A robot's column is a bent steel shell, 204 mm wide, 720.5 mm high and open at the rear. The part wanted closes that side and bolts the column to a lifting plate behind it. From the middle of its lower edge, the lifting plate spans y ±135 and rises to z 240. It has M10 threads at y ±121, z 25, 120 and 215, and 8 mm dowels at (−121, 72) and (121, 168). When the arm's swing runs into its stop, the column is twisted about the vertical with 1.2 kN m; when its reach does, the column is pushed forwards with 4.6 kN at z 920. The column must stand square on the lifting plate, although its shell is welded. Two hundred columns are built a year, for use in oil mist.

The screws have to lie where a key can reach them, which means outside the closed column. The plate is therefore 270 mm wide up to z 240 and 204 mm wide above. With the screws at ±121, a 16 mm head clears the column's side by 11 mm.

I laser-cut it from S235, weld it to the shell, and then face its rear to 8 mm, so that welding distortion is cut away from the face that sets the column square.

The push tips the column about its lower edge with 4.6 × 0.92 = 4.2 kN m: about 7.4 kN at each top screw. With 19 mm to the shell's side, 72 mm of wing bends to 183 MPa, under the 235 MPa yield.

Screw holes are 11 mm. One dowel hole is round and the other is a slot pointing at it, so small errors in their distance do not jam. A 120 × 160 mm window takes out 1.2 kg.

The model, in CadQuery:

```python
"""Column back."""

import math

import cadquery as cq

CLEAR = {3: 3.4, 4: 4.5, 5: 5.5, 6: 6.6, 8: 9, 10: 11, 12: 13.5}  # ISO 273 medium
EDGE_BREAK = 0.4  # chamfer round the rim of the rear face


def grid(xs, ys):
    return [(x, y) for x in xs for y in ys]


def pair(value, middle=0):
    return middle - value, middle + value


SLIDE_W = 270
SLIDE_H = 240
SLIDE_BOLTS, SLIDE_DOWELS = grid(pair(121), (25, 120, 215)), [(-121, 72), (121, 168)]
COLUMN_W = 204
COLUMN_H = 722
BACK_T = 8
FLANGE_PROUD = 1.5


def dowel_holes(body, places, d, depth):
    """A round hole for the first dowel and, for the second, a slot that points at it."""
    first, second = places
    angle = math.degrees(math.atan2(second[1] - first[1], second[0] - first[0]))
    body = body.pushPoints([first]).circle(d / 2).cutBlind(depth)
    return body.pushPoints([second]).slot2D(d + 2, d, angle).cutBlind(depth)


chamfers = True

right = [(SLIDE_W / 2, 0), (SLIDE_W / 2, SLIDE_H), (COLUMN_W / 2, SLIDE_H), (COLUMN_W / 2, COLUMN_H - FLANGE_PROUD)]
part = cq.Workplane("YZ").polyline(right + [(-y, z) for y, z in right[::-1]]).close().extrude(BACK_T)
if chamfers:
    part = part.faces("<X").edges().chamfer(EDGE_BREAK)

window = (
    cq.Workplane("YZ", origin=(0, 0, SLIDE_H / 2))
    .rect(120, 160)
    .extrude(BACK_T)
    .edges("|X")
    .fillet(20)
)
part = part.cut(window)
part = part.pushPoints(SLIDE_BOLTS).circle(CLEAR[10] / 2).cutBlind(BACK_T)
part = dowel_holes(part, SLIDE_DOWELS, 8, BACK_T)

result = part
```
